Please design the piece that lets an M8 end screw hold a pinion on its motor shaft. The shaft is 22 mm in diameter and ends 1 mm inside the pinion's bore, so the screw can draw the pinion against the shaft's shoulder. The pinion's end face is flat from the bore's 0.5 mm chamfer out to the tooth roots at 47 mm diameter. Its keyway is 6 mm wide and reaches 13.8 mm from the axis; the key should not be able to wander out.

The screw has a 13 mm head, 8 mm high, and is tightened to about 5 kN. From the pinion's face to the housing there are 19 mm, for this piece and the head together. It all turns in grease at up to 3,000 rpm. We build 300 a year.

A plain disc does this: 32 mm in diameter, 5 mm thick, with a 9 mm hole. It is laser-cut from S235 plate, tumbled to take off the burr, and zinc-plated.

The diameter follows from the keyway. At 16 mm radius the disc covers its 13.8 mm reach and shuts the key in, yet stays well inside the tooth roots.

The thickness follows from the gap it bridges. The screw's head presses at about 5.5 mm radius, while the pinion supports the disc only from 11.5 mm outward. Over this 6 mm lever, 5 kN twists the ring's section with 5,000 × 6 / 2π = 4,775 N mm. That makes about 200 MPa at the hole's edge, below the steel's 235 MPa yield. Disc and head take 13 of the 19 mm, which leaves 6 mm to the housing.

The part in CadQuery (millimetres):

```python
"""Pinion washer."""

import cadquery as cq

CLEAR = {3: 3.4, 4: 4.5, 5: 5.5, 6: 6.6, 8: 9, 10: 11, 12: 13.5, 16: 17.5}

END_SCREW = 8
PINION_WASHER = (32, 5)

diameter, thickness = PINION_WASHER

result = (
    cq.Workplane("XY")
    .circle(diameter / 2)
    .circle(CLEAR[END_SCREW] / 2)
    .extrude(thickness)
)
```
